Needed: 1,500 a year of the piece that ties an idler's fixed axle to one leg of its aluminium block and sets where the idler sits.

Measured from the belt's middle, outward:
- The nearest bearing's face is at 16 mm. Its inner ring is 14.9 mm across outside; the turning outer ring begins at 15.5 mm.
- The leg runs from 17 to 39 mm and has a 14.5 mm reamed bore.
- The axle, 11.99 mm in diameter, passes through and ends at 40.5 mm. A screw in its end pulls a 16 mm washer inward with about 5 kN, and that pull has to reach the inner ring and not the leg.
- Radial load 260 N from the axle.
- The piece must stay in the leg when the axle is taken out.
- Free room outward to 61 mm.

The screw's pull has to pass through the leg without loading it, so this is a bush that runs from washer to inner ring. A head fixes its depth.

The shank is 23 mm long and comes out 1 mm beyond the leg's inner face to meet the ring at 16 mm. Its diameter of 14.53 mm gives a 0.03 mm press in the leg and stays off the outer ring. The 17 mm head, 2 mm thick, stops against the leg's outer face. Its own face is at 41 mm, 0.5 mm past the axle's tip, so the washer lands on the bush first.

The bore is 12.03 mm, a close slide for the axle. Over the shank's 52 mm² the 5 kN makes 96 MPa, and over the 27 mm² that the chamfers leave at its inner end 184 MPa. Cold-drawn free-cutting steel, which yields at about 375 MPa, carries both. It is turned from bar, reamed, and ground outside and to length. Chamfers of 0.3 mm at the inner end start the press and guide the axle.

The part in build123d (millimetres):

```python
"""Axle spacer. z = 0 is the leg's outer face, 39 mm from the belt's middle; z runs inward, to the bearing at z = 23."""

from build123d import *

PULLEY_HALF = 16
LEG_OUT = 39
AXLE_BODY_D = 14.5
SPACER_HEAD_D = 17
SPACER_HEAD_T = 2
PRESS = 0.03
ON_FLOOR = (Align.CENTER, Align.CENTER, Align.MIN)


def disc(d, z0, z1, mode=Mode.ADD):
    with Locations((0, 0, min(z0, z1))):
        Cylinder(d / 2, abs(z1 - z0), align=ON_FLOOR, mode=mode)


def rims(part, d, *heights):
    """The round edges of that diameter at those heights."""
    return [e for e in part.edges().filter_by(GeomType.CIRCLE) if abs(2 * e.radius - d) < 1e-4 and any(abs(e.arc_center.Z - z) < 1e-4 for z in heights)]


AXLE_SPACER_BORE = 12.03
SPACER_LEAD_IN = 0.3
AXLE_SPACER_L = LEG_OUT - PULLEY_HALF

with BuildPart() as spacer:
    disc(AXLE_BODY_D + PRESS, 0, AXLE_SPACER_L)
    disc(SPACER_HEAD_D, -SPACER_HEAD_T, 0)
    disc(AXLE_SPACER_BORE, -SPACER_HEAD_T, AXLE_SPACER_L, Mode.SUBTRACT)
    chamfer(rims(spacer, AXLE_BODY_D + PRESS, AXLE_SPACER_L) + rims(spacer, AXLE_SPACER_BORE, AXLE_SPACER_L), SPACER_LEAD_IN)

result = spacer.part
```
